Upper half of a slide-in battery cartridge for a drone. Datum: y rearward from the cartridge's front, z up from the joint.

- Lower tray: ABS, 28.2 × 60.2 mm, 1 mm walls, cemented at z 0.
- Tunnel: 28.9 mm wide, roof at z 9.3. In a drop, stops at x ±12 catch this part's front; the cartridge weighs about 40 g.
- Cell: 25 × 51.5 × 13 mm, taped under the lid, top at z 8.1.
- Power socket: 8 × 4.6 mm, centred at the front on z 0. Its flange, 10 mm wide, ends at y 2 and must be backed against plugging in.
- Charge board: 25.4 mm wide, y 1.2 to 10, top at z -4.8; to be held down. Its lamp at (-9.2, 5.4) must be visible.
- Latch tongue: in the tray's tail, top at z -8.2. It must rise 2 mm but not much more, through a 10 mm gap in the tray's rear wall that needs closing.
- 100,000 a year.

Besides covering the cell, this half has to hold down or back up several things in the tray, and ribs on one moulding do it all. ABS matches the tray, so solvent cement welds the flat rims. The shell has 1 mm walls and ends at z 9.1, just under the tunnel's roof.

At the front, a rib on each side reaches down to z -4.8. It locates the lid inside the tray and holds the charge board on its seats. Shorter ribs tie it to both walls of the corner, close to where the stops strike in a drop. Two more ribs stand right behind the socket's flange and take the push of plugging in.

At the tail, a tab 9.6 mm wide hangs to z -5.8. It closes the gap in the tray and stops the latch tongue after 2.4 mm, before a strong thumb overbends it. A 1.6 mm hole over the charge lamp lets its light out.

The model, in FreeCAD:

```python
"""Battery lid, drawn where it sits in the drone: the brief's datum, front and joint, is at y -16 and z 19 here."""

import math
import FreeCAD as App
import Part
from FreeCAD import Vector

WALL = 1.0
RIB = 1.1
RIB_DRAFT = 0.6
PLAY = 0.1  # a side, between mouldings
TAIL_Y = 44.2
PACK_X = 14.1
PACK_FRONT = -16
PACK_Z = (9.8, 28.1)
PACK_SPLIT = 19
CATCH_W = 8
JACK_W = 8
JACK_H = 4.6
CHARGE_LAMP = (-9.2, -10.6)
LAMP_HOLE = 1.6
USB_H = 2.5


def oblong(x0, x1, y0, y1, z, r=0):
    if not r:
        return Part.makePolygon([Vector(x0, y0, z), Vector(x1, y0, z), Vector(x1, y1, z), Vector(x0, y1, z), Vector(x0, y0, z)])
    up = Vector(0, 0, 1)
    return Part.Wire([
        Part.makeCircle(r, Vector(x0 + r, y0 + r, z), up, 180, 270),
        Part.makeLine(Vector(x0 + r, y0, z), Vector(x1 - r, y0, z)),
        Part.makeCircle(r, Vector(x1 - r, y0 + r, z), up, 270, 360),
        Part.makeLine(Vector(x1, y0 + r, z), Vector(x1, y1 - r, z)),
        Part.makeCircle(r, Vector(x1 - r, y1 - r, z), up, 0, 90),
        Part.makeLine(Vector(x1 - r, y1, z), Vector(x0 + r, y1, z)),
        Part.makeCircle(r, Vector(x0 + r, y1 - r, z), up, 90, 180),
        Part.makeLine(Vector(x0, y1 - r, z), Vector(x0, y0 + r, z)),
    ])


def prism(x0, x1, y0, y1, z0, z1, draft, r=0):
    """An oblong of that size at z0, carried to z1 and narrowing on its way."""
    inset = abs(z1 - z0) * math.tan(math.radians(draft))
    start = oblong(x0, x1, y0, y1, z0, r)
    end = oblong(x0 + inset, x1 - inset, y0 + inset, y1 - inset, z1, r - inset if r else 0)
    return Part.makeLoft([start, end], True, True)


def rib(x0, x1, y0, y1, root, tip):
    """A drafted rib, of that size at its tip."""
    return prism(x0, x1, y0, y1, tip, root, -RIB_DRAFT)


def pair(solid):
    """The solid and its mirror image across the middle."""
    return [solid, solid.mirror(Vector(0, 0, 0), Vector(1, 0, 0))]


USB_Z = PACK_SPLIT - JACK_H / 2 - USB_H


def pack_block(end, wall=0):
    return prism(wall - PACK_X, PACK_X - wall, PACK_FRONT + wall, TAIL_Y - wall, PACK_SPLIT, end, RIB_DRAFT, 1.5 - wall)


def jack_notch():
    """For the power socket and, under it, the charge board's USB socket; only what lies above the joint cuts this half."""
    return Part.makeBox(JACK_W, 3, PACK_SPLIT + JACK_H / 2 - USB_Z, Vector(-JACK_W / 2, PACK_FRONT - 1, USB_Z))


shell = pack_block(PACK_Z[1])
shell = shell.makeFillet(0.6, [e for e in shell.Edges if e.CenterOfMass.z > PACK_Z[1] - 0.01])
shell = shell.cut(pack_block(PACK_Z[1] - WALL, WALL)).cut(jack_notch())

roof = PACK_Z[1] - WALL / 2
ribs = [rib(-CATCH_W / 2 - 0.8, CATCH_W / 2 + 0.8, TAIL_Y - WALL + 0.05, TAIL_Y - 0.05, PACK_SPLIT + 0.01, PACK_Z[0] + 3.4)]  # closes the tray over the latch, and ends its travel
ribs += pair(rib(PACK_X - WALL - 0.2 - RIB, PACK_X - WALL - 0.2, PACK_FRONT + 1.3, PACK_FRONT + 5, roof, USB_Z))  # locate it in the tray, and hold the charge board down
ribs += pair(rib(PACK_X - WALL - 0.3 - RIB, PACK_X - 0.6, PACK_FRONT + 0.8, PACK_FRONT + 5.1, roof, PACK_SPLIT))  # join those ribs to both walls of the corner
ribs += pair(rib(JACK_W / 2 + 1.5 * PLAY, JACK_W / 2 + 1.4, PACK_FRONT + WALL + 1.1, PACK_FRONT + WALL + 5.5, roof, PACK_SPLIT - JACK_H / 2))  # take the blades' push on the socket's flange

lid = shell.multiFuse(ribs).removeSplitter()
lid = lid.cut(Part.makeCylinder(LAMP_HOLE / 2, PACK_Z[1] - roof + WALL, Vector(*CHARGE_LAMP, roof - WALL)))

result = lid
Part.show(result)
```
